A cleaning robot's front casters hang on a 4 mm steel bridge, and this part holds that bridge 63 mm below a 3 mm steel deck, face to face. Both plates have a 5.5 mm hole on its axis, and another 10 mm post with an M5 thread in its end continues the line beyond each plate. At a step the caster loads this joint with up to about 385 N along the axis and 17 N m of bending; a motor 27 mm across stands 28 mm to one side. The air is damp, and 2,000 are needed a year.

The part is a spacer that must also be a link in a clamped column, so it is a 10 mm round bar, 63 mm long, with an M5 thread in each end. Studs through the plates join it to the posts above and below, and no nut needs reaching. But the post itself must then be turned to tighten the column, and a smooth round side would give a spanner no hold; tightened only by hand, the joint would work loose under the caster's blows. So it has two opposite flats at mid-length, 8 mm across and 8 mm long. The bar is solid there and keeps 83 mm³, so even the full 17 N m would make only 205 MPa. The post above must be turned down onto the deck while a second spanner holds this one, so its designer is asked for the same flats.

The threads are 12 mm deep, which takes up to 9.5 mm of stud with room to spare and leaves the middle solid. At the threaded end, 17 N m / 92 mm³ = 185 MPa, plus 7 MPa of compression, even if this post took it all; the drawn bar yields above 400 MPa.

Ten millimetres matches the neighbouring posts and stays about 10 mm clear of the motor. It is turned from free-cutting bright bar, whose drawn surface needs no machining but the two flats, with 0.5 mm chamfers so that the ends sit flat. Zinc plating keeps off rust.

The part in build123d (millimetres):

```python
"""Deck post."""

import math
from build123d import *

CUT = Mode.SUBTRACT
PITCH = {2: 0.4, 2.5: 0.45, 3: 0.5, 4: 0.7, 5: 0.8, 6: 1, 8: 1.25}


def polar(r, bearing):
    return r * math.sin(math.radians(bearing)), -r * math.cos(math.radians(bearing))


DECK_Z = 140
BRIDGE_T = 4
UPRIGHT_D = 10
CASTER_H = 73
BRIDGE_TOP = CASTER_H + BRIDGE_T


def facing(bearing, r=0, z=0):
    """The upright plane that looks out at that bearing."""
    return Plane((*polar(r, bearing), z), x_dir=(*polar(1, bearing + 90), 0), z_dir=(*polar(1, bearing), 0))


def underside(z):
    return Plane((0, 0, z), x_dir=(1, 0, 0), z_dir=(0, 0, -1))


def outline(points, plane=Plane.XY):
    """A closed sketch through (x, y) or (x, y, corner radius)."""
    with BuildSketch(plane) as sketch:
        with BuildLine():
            Polyline([p[:2] for p in points], close=True)
        make_face()
        for x, y, r in (p for p in points if len(p) == 3):
            fillet(sketch.vertices().sort_by_distance((x, y, 0))[0], r)
    return sketch.sketch


def tap_drill(d, depth):
    """Diameter and full depth of the hole that is drilled for a blind thread."""
    return round(d - PITCH[d], 1), depth + 3 * PITCH[d]


def drilled_tip(d):
    return d / 2 / math.tan(math.radians(59))


def tapped(spots, d, depth, plane):
    """Blind tapped holes that go into the plane, against its normal."""
    core, full = tap_drill(d, depth)
    with BuildPart(mode=Mode.PRIVATE) as hole:
        turn([(0, 0), (d / 2, 0), (d / 2, -depth), (core / 2, -depth), (core / 2, -full), (0, -full - drilled_tip(core))])
    with Locations(*[plane.location * Pos(x, y) for x, y in spots]):
        add(hole.part, mode=CUT)


def turn(profile, start=0, end=360, mode=Mode.ADD):
    """Revolves an (r, z) profile about z, from one bearing to another."""
    revolve(outline(profile, facing(start - 90)), Axis.Z, end - start, mode=mode)


CENTRE = [(0, 0)]
PILLAR_THREAD, EDGE = 12, 0.5
DECK_POST_L = DECK_Z - BRIDGE_TOP
FLATS, FLATS_L = 8, 8  # across and along the bar, for the spanner that tightens the column


def chamfered(r0, r1, z0, z1, edge=EDGE):
    return [(r0, z0), (r1 - edge, z0), (r1, z0 + edge), (r1, z1 - edge), (r1 - edge, z1), (r0, z1)]


d = UPRIGHT_D
length = DECK_POST_L
thread = 5

with BuildPart() as bar:
    turn(chamfered(0, d / 2, 0, length))
    for end in (underside(0), Plane.XY.offset(length)):
        tapped(CENTRE, thread, PILLAR_THREAD, end)
    with Locations(*[(side * (FLATS + d) / 2, 0, length / 2) for side in (1, -1)]):
        Box(d, d, FLATS_L, mode=CUT)

result = bar.part
```
